The axle of a prosthetic knee is its brake drum, so it must not turn in the fork. One of these parts locks each end: 400 a year.

Datum: the axle's axis and the cheek's outer face, with which the 16 mm axle ends flush. A slot 7 mm wide runs across the axle's end. It continues into the cheek on one side only, as far as 12.2 mm from the axis and 3.5 mm deep. On the opposite side the cheek is whole. An M4 button-head screw, 7.6 mm across its head, goes into the axle's centre. The cheek's flat reaches at least 12 mm from the axis on every side, and further along the slot.

Each end takes 25.5 N m when the brake holds the wearer on a bent knee, and about twice that in a stumble. Any backlash is felt at the foot. Trousers rub over it.

Since the cheek is slotted on one side only, the key works as a one-sided lever: a rib that fits the axle's slot and reaches 12 mm out into the cheek.

With its ends rounded to 1.6 mm, the rib bears on about 3.2 mm of the cheek's slot, at a mean radius of 8.8 mm. That is 25.5 N m / 8.8 mm = 2.9 kN on 3.2 × 3.4 mm, or some 270 MPa, and twice as much in a stumble. So it is milled from 42CrMo4 and blackened.

A slip fit is too loose for the rib: 0.04 mm of play in the axle's slot and as much in the cheek's, at 8.8 mm from the axis, let the knee turn by 0.5°, and the sole, 527 mm below, move by some 5 mm. So the rib is milled 7.05 mm wide, and stoned at assembly to each slot in turn, until it just pushes into both. The extra 0.05 mm leaves something to stone even where a slot is cut slightly wide. The rib is 3.4 mm deep, 0.1 short of the bottom, so that the plate seats on the cheek. The plate is 1.5 mm thick, 12.5 mm wide and has rounded corners; it covers almost all of the slot and takes the screw's head. Its outer edge stands 1.5 mm proud of the cheek, where a sharp one would fray the trousers, so it is rounded to 1 mm all round. A 4.5 mm hole leaves the screw free of the brake's torque.

The model, in FreeCAD:

```python
"""Axle key."""

import FreeCAD as App
import Part
from FreeCAD import Vector

STOCK = 0.05  # added to the rib's width, to be stoned to each slot at assembly
KEY_W = 12.5
KEY_T = 1.5
KEY_UP = 7
KEY_DOWN = 12.5
KEY_R = (2, 3)
KEY_EDGE = 1  # rounds the plate's outer edge, which trousers rub over
RIB_W, RIB_H, RIB_UP, RIB_DOWN, RIB_R = 7, 3.5, 6.5, 12, 1.6


def rounded_block(width, up, down, height, top, bottom):
    """A block on z = 0 from y = -down to y = up, its upright edges rounded by top and bottom."""
    block = Part.makeBox(width, up + down, height, Vector(-width / 2, -down, 0))
    for y, radius in ((up, top), (-down, bottom)):
        upright = [e for e in block.Edges if e.BoundBox.ZLength > height / 2 and abs(e.CenterOfMass.y - y) < 0.001]
        block = block.makeFillet(radius, upright)
    return block


key = rounded_block(KEY_W, KEY_UP, KEY_DOWN, KEY_T, *KEY_R)
key = key.makeFillet(KEY_EDGE, [e for e in key.Edges if e.BoundBox.ZMin > KEY_T - 0.001])

rib_height = RIB_H - 0.1
rib = rounded_block(RIB_W + STOCK, RIB_UP, RIB_DOWN, rib_height, RIB_R, RIB_R)
key = key.fuse(rib.translated(Vector(0, 0, -rib_height))).removeSplitter()

key = key.cut(Part.makeCylinder(4.5 / 2, RIB_H + KEY_T + 2, Vector(0, 0, -RIB_H - 1)))

result = key
Part.show(result)
```
